The job is to hold a rubber bush that stops a shaft-mounted gearbox from turning. The pin stands out from a fixed 20 mm stainless plate with a 36.5 mm hole; the back of the plate is free.

Distances are from the plate's outer face. The bush has a steel inner sleeve, 36 mm in bore and 40 mm long, which must begin 7 mm out so that the gearbox's arm clears the plate. The sleeve has to be clamped endwise, or it will turn and wear. Use the machine's standard M24 lock nut, about 29 mm high overall, and its 4 mm washer.

At each start the bush pushes sideways with 18.9 kN, at the middle of its length. The gearbox slides on over the pin from outside. Thirty a year.

The pin is a cantilever, loaded 27 mm from the plate. The moment is 18.9 × 27 = 510 N m, and on a 36 mm round that is 111 MPa, a little over half the yield of stainless 304. The sleeve's bore therefore gives a sufficient diameter.

It's turned from bar in one piece. A 36 mm tail goes through the plate and stands 8 mm out behind, where it is welded. A collar, 48 mm across and 7 mm long, seats on the plate's face and sets the sleeve's place.

The seat beyond it is 0.04 mm under size, so the sleeve slides on, with a chamfer to lead it. It ends 0.5 mm short of the sleeve's end. The washer thus bears on the sleeve and not on the pin's shoulder, and the nut really clamps. But the nut's face, about 33 mm across, lies within the sleeve's 36 mm bore, so the washer takes the clamping force in bending. Tighten the nut to about 100 N m beyond its own drag: that gives some 20 kN, and the washer dips by less than 0.2 mm. At the several hundred N m usual for an M24 it could dish onto the shoulder. The M24 end is 36 mm long, with a relief groove at its root so that the thread can be cut fully.

The model, in OpenSCAD:

```openscad
// Torque pin.

$fn = 96;

PLATE = 10;  // the machine's end plate, not the plate that holds the pin
TROUGH_L = 2743;
INNER_Y = TROUGH_L / 2;
FACE_Y = INNER_Y + PLATE;
GUSSET_OUT = 290;
SHELF_T = 20;
SLIP = 0.04;
LEAD_IN = 1.5;
HUB_FROM = 1702;
HUB_L = 223;
GEAR_Y = HUB_FROM + HUB_L / 2;
GEAR_W = 210;
ARM_T = 20;
BUSH_BORE = 36;
BUSH_L = 40;
ARM_Y = GEAR_Y - GEAR_W / 2 - ARM_T;
ANCHOR_Y = FACE_Y + GUSSET_OUT;
BUSH_Y = ARM_Y + (ARM_T - BUSH_L) / 2;
PIN_COLLAR_D = 48;
PIN_THREAD_D = 24;
PIN_THREAD_L = 36;
PIN_RELIEF_D = 19.6;
PIN_RELIEF_L = 4.5;
PIN_COLLAR = BUSH_Y - ANCHOR_Y;
PIN_SHOULDER = PIN_COLLAR + BUSH_L - 0.5;  // the nut clamps the bush's inner sleeve

module torque_pin() {
    shelf_r = BUSH_BORE / 2;
    bush_r = (BUSH_BORE - SLIP) / 2;
    collar_r = PIN_COLLAR_D / 2;
    thread_r = PIN_THREAD_D / 2;
    relief_r = PIN_RELIEF_D / 2;
    bottom = -(SHELF_T + 8);
    top = PIN_SHOULDER + PIN_THREAD_L;

    rotate_extrude()
        polygon([
            [0, bottom],
            // tail in the 20 mm plate
            [shelf_r - LEAD_IN, bottom],
            [shelf_r, bottom + LEAD_IN],
            [shelf_r, 0],
            // collar
            [collar_r, 0],
            [collar_r, PIN_COLLAR],
            // shank in the bush
            [bush_r, PIN_COLLAR],
            [bush_r, PIN_SHOULDER - LEAD_IN],
            [bush_r - LEAD_IN, PIN_SHOULDER],
            // thread relief
            [relief_r, PIN_SHOULDER],
            [relief_r, PIN_SHOULDER + PIN_RELIEF_L],
            // thread, chamfered to its root
            [thread_r, PIN_SHOULDER + PIN_RELIEF_L],
            [thread_r, top - (thread_r - relief_r)],
            [relief_r, top],
            [0, top]
        ]);
}

torque_pin();
```
